- Closes the open coolant channels round an electric motor's housing and brings in the two hoses.
- Datum: the housing's front face, z towards the rear; y points at the ports.
- Housing outside: 187.8 mm to z = 10, then ribs of 189.6 mm, then 189.8 mm up to a 202 mm shoulder at z = 127.
- O-rings sit in the housing at z = 4 to 6.7, for a 188 mm bore, and at z = 114.5 to 117.2, for a 190 mm bore.
- Coolant enters the housing at x = 13, z = 105. It leaves from a header at x = 4.5 to 36.5, z = 20 to 92.5.
- For a set screw the housing has a blind hole of 5.2 mm at x = 0, z = 123, with its floor at y = 92.
- Fittings: M16 x 1.5, 10 mm of thread, both facing +y.
- It slides on from the front and must not cut the rings. Hose pull must not turn or shift it.
- Water-glycol at 2 bar; mud outside.
- Elsewhere the body may be 200 mm across; at the ports there is room to 140 mm from the axis.
- 200 a year; little money for tooling.

The ports need a thick boss on an otherwise thin sleeve. Cut from solid, most of the bar would become chips, so I saw the blank from a 6061 extrusion that already carries the boss. It is then bored, turned to 196 mm ahead of z = 72, milled round the boss and anodised.

The bore steps from 188 to 190 to 192 mm towards the rear. The front ring therefore meets metal only in the last few millimetres of travel, and the rear ring stops short of the inlet hole, so neither crosses a port edge. Both sealing bores have a 20 degree mouth. The wet wall is 3 mm: 0.2 MPa × 95 / 3 gives 6 MPa.

The boss has a flat at y = 110, which leaves about 16 mm of metal at the inlet and 19 mm at the outlet, enough for 10 mm threads. An M5 set screw at z = 123 holds the sleeve on the housing. It stands behind the rear seal, so it needs no sealing.

CAD program (CadQuery, mm):

```python
"""Cooling jacket."""

import math
import cadquery as cq

BAND_AT = 215
HOUSING_AT = 88
CHAMFER = 0.5
LEAD_IN = (0.6, 1.6)
MOTOR_D = 196
JACKET_L = BAND_AT - HOUSING_AT
JACKET_BORE, JACKET_NOSE_D, JACKET_MOUTH_D, JACKET_SEALS = 190, 188, 192, (4, 114.5)
NOSE_END, BORE_END = 9.5, JACKET_SEALS[1] + 5
PORT_THREAD = 16
INLET = (13, 105)
OUTLET = (29, 84)
BOSS_Z, BOSS_Y, BOSS_BLEND = 72, 110, 8
BOSS_OUTLINE = [(74, 38), (97, 78), (41.5, BOSS_Y), (-27, BOSS_Y), (-27, 80)]
SET_SCREW_Z = 123
SET_SCREW_D = 5


def half_section():
    """The (radius, z) corners of the sleeve, with lead-ins in its bore."""
    deep, long = LEAD_IN
    nose, bore, mouth = JACKET_NOSE_D / 2, JACKET_BORE / 2, JACKET_MOUTH_D / 2
    return [
        (MOTOR_D / 2, 0),
        (MOTOR_D / 2, JACKET_L),
        (mouth + CHAMFER, JACKET_L),
        (mouth, JACKET_L - CHAMFER),
        (mouth, BORE_END),
        (bore + deep, BORE_END),
        (bore, BORE_END - long),
        (bore, NOSE_END),
        (nose + deep, NOSE_END),
        (nose, NOSE_END - long),
        (nose, long),
        (nose + deep, 0),
    ]


def port_side(y):
    """A plane at the given y that looks along -y; its own x and y are the housing's x and z."""
    return cq.Workplane("XZ", origin=(0, y, 0))


def boss_disc(d):
    return cq.Workplane("XY", origin=(0, 0, BOSS_Z)).circle(d / 2).extrude(JACKET_L - BOSS_Z)


def on_motor_circle(edge):
    """Where the boss's flat sides meet the round jacket."""
    c = edge.Center()
    return c.y > 1 and abs(math.hypot(c.x, c.y) - MOTOR_D / 2) < 1e-3


sleeve = cq.Workplane("XZ").polyline(half_section()).close().revolve(360, (0, 0, 0), (0, 1, 0))

boss = (
    cq.Workplane("XY", origin=(0, 0, BOSS_Z))
    .polyline(BOSS_OUTLINE)
    .close()
    .extrude(JACKET_L - BOSS_Z)
    .edges("|Z")
    .fillet(4)
    .union(boss_disc(MOTOR_D))
    .edges("|Z")
    .filter(on_motor_circle)
    .fillet(BOSS_BLEND)
    .cut(boss_disc(MOTOR_D - 2))
)

ports = port_side(BOSS_Y).pushPoints([INLET, OUTLET]).circle(PORT_THREAD / 2).extrude(25)
set_screw = port_side(BOSS_Y).center(0, SET_SCREW_Z).circle(SET_SCREW_D / 2).extrude(25)

result = sleeve.union(boss).cut(ports).cut(set_screw)
```
